The bent neck of a robot's welding torch plugs into the end of its cable and must be exchanged quickly. This part draws the two together and covers the joint, which is at welding potential.

Distances run forward from the cable clamp's front face, in mm.

- The cable end has a male M33 × 2 thread from 0 to 16.
- The neck's plug has a flange, 30 across, from 16 to 25. The flange must be pressed home from its front face. Ahead of it the plug is 24 across as far as 38, and then a 22 mm hose covers the neck.
- The part must slide back along the bent neck, whose radius is 100.
- Cooling water pushes the joint apart with up to 50 N.
- It is tightened with a pin spanner, amid spatter and warmth. 500 a year.

A metal nut would itself be live, so I turn this one from phenolic laminate. It insulates, takes a thread of 2 mm pitch, and chars where a thermoplastic would melt under spatter.

The M33 × 2 thread is cut 17 mm deep and engages over 15.5 mm. Ahead of it a 31 mm bore passes the flange. It ends in a shoulder with a 24.5 mm hole, which bears on the flange's front face over 235 mm². That is ample for 50 N and for hand tightening. The same hole clears the 22 mm hose by enough for the nut to slide round the bend.

Outside, the nut is 46 mm across, with 6.5 mm of wall over the thread, and tapers to 33 mm so that it does not catch on the work. It is 39.5 mm long and starts 0.5 mm clear of the clamp. Four 5 mm holes, 3 mm deep, take the spanner.

The part in OpenSCAD (millimetres):

```openscad
// Neck sleeve. Z runs forward along the torch from the middle of the cable clamp, which lies 20 behind the clamp's front face.

$fn = 96;
eps = 0.5;

pitch = 2;

neck_plug_d = 24;
neck_plug_shoulder = 45;
neck_plug_thread = 33;

clamp_long = 40;

nut_start = clamp_long / 2 + 0.5;
sleeve_d = 46;
sleeve_end = 60;
thread_depth = 17;

// A drilled hole down from z = 0; point: the drill's angle.
module drill(d, depth, point = 140) {
    r = d / 2;
    rotate_extrude()
        polygon([[0, eps], [r, eps], [r, -depth], [0, -depth - r / tan(point / 2)]]);
}

// A profile (radius, height) revolved about the z axis.
module sleeve() {
    core = (neck_plug_thread - pitch) / 2;
    bore = (neck_plug_d + 0.5) / 2;
    rotate_extrude()
        polygon([
            // outside
            [sleeve_d / 2, nut_start],
            [sleeve_d / 2, 36],
            [16.5, sleeve_end],
            // bore
            [bore, sleeve_end],
            [bore, neck_plug_shoulder],
            [core, neck_plug_shoulder],
            [core, nut_start]
        ]);
}

difference() {
    sleeve();

    // union thread
    translate([0, 0, nut_start - eps])
        cylinder(d = neck_plug_thread, h = thread_depth + eps);

    // spanner holes
    for (k = [0:3])
        rotate([0, 0, 90 * k])
            translate([sleeve_d / 2, 0, 29])
                rotate([0, 90, 0])
                    drill(5, 3);
}
```
